Two of these runners carry a 38 kg aircraft on the ground. Measured from the runner's middle, two leg fittings grip it at ±72 mm. Each is 24 mm wide, bored 20.15 mm, and pinches by a slit. From each end a rubber sleeve 155 mm long, with a 19.4 mm bore, is pushed on. Rubber plugs with 3 mm heads close the ends if they are open, and will be chosen to suit.

The aircraft should stand on at least 580 mm of length. For a bad landing, reckon with its whole weight, 372 N, on one tip of one runner. Wet fields and spray drift are normal. Make 400 a year.

The fittings and sleeves call for a round 20 mm bar or tube. The free end sticks out furthest, so I size it as a cantilever from the fitting's outer edge at 84 mm. With the plug's head the tip is at 324 mm: 372 N x 240 mm = 89 N m.

A tube with a 2 mm wall has a section modulus of 464 mm³, which gives 193 MPa. 7075-T6 yields at about 500 MPa, so a landing may add some shock before the runner stays bent. 6061 would leave a factor of only 1.4.

The length is 642 mm, sawn from drawn tube. That gives more than the 580 mm asked, and leaves the sleeves well clear of the leg fittings. The fittings pinch the tube, so it needs no holes, which would weaken it just where it bends most. Black anodising keeps off corrosion.

The model, in build123d:

```python
"""Skid."""

from build123d import *

LEG_D, LEG_WALL = 20, 2
PITCH = {2.5: 0.45, 3: 0.5, 4: 0.7, 5: 0.8, 6: 1.0}
SKID_L = 648
PLUG_HEAD = 3
UP = (Align.CENTER, Align.CENTER, Align.MIN)
Y = Vector(0, 1, 0)


def aim(at, way):
    """A place at a point, with its z along way."""
    return Location(Plane(at, z_dir=way))


def sink(holes):
    """Cuts a hole table into the piece that is being built."""
    for hole in holes:
        with Locations(aim(hole.at, hole.along)):
            Cylinder(hole.d / 2, hole.depth, align=UP, mode=Mode.SUBTRACT)
            if hole.kind == "blind":  # the core hole runs on under the thread
                Cylinder((hole.d - PITCH[hole.d]) / 2, hole.depth + 2 * PITCH[hole.d], align=UP, mode=Mode.SUBTRACT)


SKID_TUBE_L = SKID_L - 2 * PLUG_HEAD
d = LEG_D
wall = LEG_WALL
length = SKID_TUBE_L
holes = ()
start = -SKID_TUBE_L / 2
way = Y

with BuildPart() as piece:
    with BuildSketch(Plane(way * start, z_dir=way)):
        Circle(d / 2)
        Circle(d / 2 - wall, mode=Mode.SUBTRACT)
    extrude(amount=length)
    sink(holes)

result = piece.part
```
